Requirements for the rudder of a 123 g trainer airplane, which turns about an upright axis behind the fin. Datum: that axis at the tailplane's top face; y aft, z up.

- Area at least 1,900 mm²; swing ±25°.
- The fin ends 0.2 mm ahead of the axis, is 4 mm thick with a bevelled edge, and reaches z 94. Tape on both faces forms the hinge.
- Driven by a glued-on socket: a collar 6.2 mm in diameter, with two cheeks 4.0 mm apart that reach back to y 11. It fills z 4.5 to 10.5, and the post that turns it ends at z 10.5 too.
- The elevator hinges at y 5, z 0, and rises 20°. On its top face lies the keeper of its horn, with a screw 7.5 mm to port and 4.75 mm behind the hinge; the screw's head is 1.8 mm across its top, which stands 2.2 mm above the face.
- Light: it sits at the far end of the tail.
- 20,000 are needed each year.

The far end of the tail is the worst place for mass, so the rudder is bead foam at 40 g/l, moulded flat and parted in its middle plane.

It is 30 mm deep near the foot and 20 mm at the top, about 2,150 mm² in all. The foam stays 4 mm thick as far as y 11, so that the socket's cheeks grip parallel faces, and then thins toward a 3 mm trailing edge that beads can still fill.

The foot is notched round the collar. Behind the cheeks it rises 8 mm to the trailing edge. The raised elevator's top face comes nearest just behind the cheeks, where 4.5 − (11 − 5) × tan 20° = 2.3 mm remain; at the trailing edge it is 3.4 mm. The horn's screw comes nearer when the rudder swings to port: its head rises to (4.75 + 0.9) × sin 20° + 2.2 × cos 20° = 4.0 mm, which leaves at least 0.5 mm under the foot.

Bevels of 0.8 mm on the hinge edge give room for the swing.

The part in build123d (millimetres):

```python
"""Rudder. About its axis, on the tailplane's top face. Its foot rises aft to clear the elevator."""

from build123d import *

EDGE_T = 3
TAIL_Z = 36
TAIL_T = 4
HINGE_GAP = 0.4
TAIL_TOP = TAIL_Z + TAIL_T
FIN_H = 94
RUDDER_ROOT = 30
RUDDER_TIP = 20
RUDDER_BEVEL = 0.8
POST_TOP = 50.5
SOCKET_Z = 44.5
SOCKET_D = 6.2
SOCKET_L = 11


def both_sides(points):
    return [*points, *[(-x, y) for x, y in points[::-1]]]


def rudder_bevel(way):
    """The hinge edge in plan, as (x, y): way is -1 for the fin, 1 for the rudder."""
    return [(0.3, way * HINGE_GAP / 2), (TAIL_T / 2, way * (HINGE_GAP / 2 + RUDDER_BEVEL))]


POST_ROOM = POST_TOP - TAIL_TOP + 1  # fin and rudder are cut away to this height round the post

foot, heel = SOCKET_Z - TAIL_TOP, SOCKET_D / 2 + 0.1
with BuildPart() as flap:
    with BuildSketch():
        Polygon(*both_sides([*rudder_bevel(1), (TAIL_T / 2, SOCKET_L), (EDGE_T / 2, RUDDER_ROOT + 1)]), align=None)
    extrude(amount=FIN_H + 1)
    with BuildSketch(Plane.YZ) as side:
        Polygon((0, POST_ROOM), (heel, POST_ROOM), (heel, foot), (SOCKET_L, foot), (RUDDER_ROOT, foot + 8), (RUDDER_TIP, FIN_H), (0, FIN_H), align=None)
        fillet(side.vertices().filter_by(lambda v: v.X > RUDDER_TIP - 1), 5)
    extrude(amount=TAIL_T, both=True, mode=Mode.INTERSECT)
    fillet(flap.edges().filter_by(lambda e: e.center().Z > POST_ROOM + 1 and e.center().Y > 2 and abs(e.center().X) > 1 and abs(e.center().Y - SOCKET_L) > 0.01), 1.2)

result = flap.part
```
